An acid valve's ball is turned through 90 degrees by this stem, which also seals the way out at the top. Heights are from the ball's centre. The ball is 41 mm across with a flat at 19 mm and a slot 9.2 mm wide, floor at 14.5 mm, open at both ends. The body offers a 17 mm bore above a shoulder at 22.8 mm, with a 1 mm washer under it and a 21.6 mm room below; the stem can enter from inside. Two 13.5 x 2 O-rings seal in the bore. Torque arrives through a knurled steel core, 10 mm across, reaching from 39.5 down to 21.3 mm, which the acid must never touch. Normal torque is 3 N m, but a stuck ball brings 15.4 N m. Acid at 10 bar, 15 on test, pushes the stem upwards. It must resist the acid as well as the line's PVDF pipe does. We need 5,000 a year.

I mould PVDF straight over the knurled core, which locks the two together and sheathes the steel. The mould has no lengthwise parting, so no seam runs along the journal; journal and grooves are then turned.

The ring grooves go down to 13.7 mm and leave 1.85 mm of plastic over the core. If that sleeve alone carried 15.4 N m it would see 43 MPa in shear, too much for PVDF, so it matters that the steel passes both grooves.

Entering from inside allows a tongue longer than the bore: 23 mm by 9 mm. Its ends are cut away as the ball's surface falls. At the stall its corners reach about 58 MPa and yield locally, which needs a test. The 21 mm collar, 2.5 mm thick, holds the stem in: 1.5 MPa on the 17 mm bore is 340 N, or about 4 MPa on the washer.

CAD program (CadQuery, mm):

```python
"""Stem."""

import math
import cadquery as cq

DRAFT_ANGLE = 0.6  # of moulded walls
DRAFT = math.tan(math.radians(DRAFT_ANGLE))
LEAD_IN = 0.5
STEM_D = 16.85
STEM_SHOULDER = 39.5
TONGUE_L, TONGUE_W, TONGUE_FROM, TONGUE_TIP, TONGUE_ROOT = 23, 9, 14.7, 16.2, 18.2
COLLAR_D = 21
COLLAR_FROM = 19.3
COLLAR_TO = 21.8
STEM_GROOVE_D = 13.7
STEM_GROOVE_W = 2.7
STEM_RING_Z = (28, 33.5)
STEM_CORE_D, STEM_CORE_FROM, STEM_CORE_ROOT = 10, 21.3, 0.4  # knurled steel, sheathed wherever the acid reaches
DRIVE_SQUARE = 11
DRIVE_MALE = DRIVE_SQUARE - 0.06


def half_section(points, plane="XZ"):
    """A polygon to revolve: (r, z) about Z."""
    return cq.Workplane(plane).polyline(points).close()


def ring_section(bore, outside, z0, z1):
    return half_section([(bore / 2, z0), (outside / 2, z0), (outside / 2, z1), (bore / 2, z1)])


def groove_section(d, width, z):
    """An outside groove down to d, centred at z."""
    return ring_section(d, d + 10, z - width / 2, z + width / 2)


def stem_foot():
    """The tongue, whose ends fall away as the ball does, and the collar that keeps the stem from blowing out."""
    tip, side, r = math.hypot(TONGUE_L, TONGUE_W) / 2, TONGUE_W / 2, COLLAR_D / 2
    low, collar = side - (COLLAR_FROM - TONGUE_FROM) * DRAFT, r - (COLLAR_TO - TONGUE_ROOT) * DRAFT
    tongue = half_section([(-low, TONGUE_FROM), (low, TONGUE_FROM), (side, COLLAR_FROM), (-side, COLLAR_FROM)], "YZ").extrude(TONGUE_L / 2, both=True)
    envelope = half_section([(0, TONGUE_FROM), (tip - 0.2, TONGUE_FROM), (tip - 0.2, TONGUE_TIP + 0.6), (r, TONGUE_ROOT), (collar, COLLAR_TO), (0, COLLAR_TO)]).revolve()
    return tongue.union(ring_section(0, COLLAR_D + 1, COLLAR_FROM, COLLAR_TO).revolve()).intersect(envelope)


def core_shank():
    r, collar = STEM_CORE_D / 2, DRIVE_MALE / 2 - 0.02
    return (
        cq.Workplane("XZ")
        .moveTo(0, STEM_CORE_FROM)
        .lineTo(r - LEAD_IN, STEM_CORE_FROM)
        .lineTo(r, STEM_CORE_FROM + LEAD_IN)
        .lineTo(r, STEM_SHOULDER - STEM_CORE_ROOT)
        .tangentArcPoint((r + STEM_CORE_ROOT, STEM_SHOULDER), relative=False)
        .lineTo(collar, STEM_SHOULDER)
        .lineTo(0, STEM_SHOULDER + collar)
        .close()
    )


r = STEM_D / 2
stem = stem_foot().union(
    half_section([(0, COLLAR_TO), (r, COLLAR_TO), (r, STEM_SHOULDER - LEAD_IN), (r - LEAD_IN, STEM_SHOULDER), (0, STEM_SHOULDER)]).revolve()
)
for z in STEM_RING_Z:
    stem = stem.cut(groove_section(STEM_GROOVE_D, STEM_GROOVE_W, z).revolve())
stem = stem.cut(core_shank().revolve())

result = stem
```
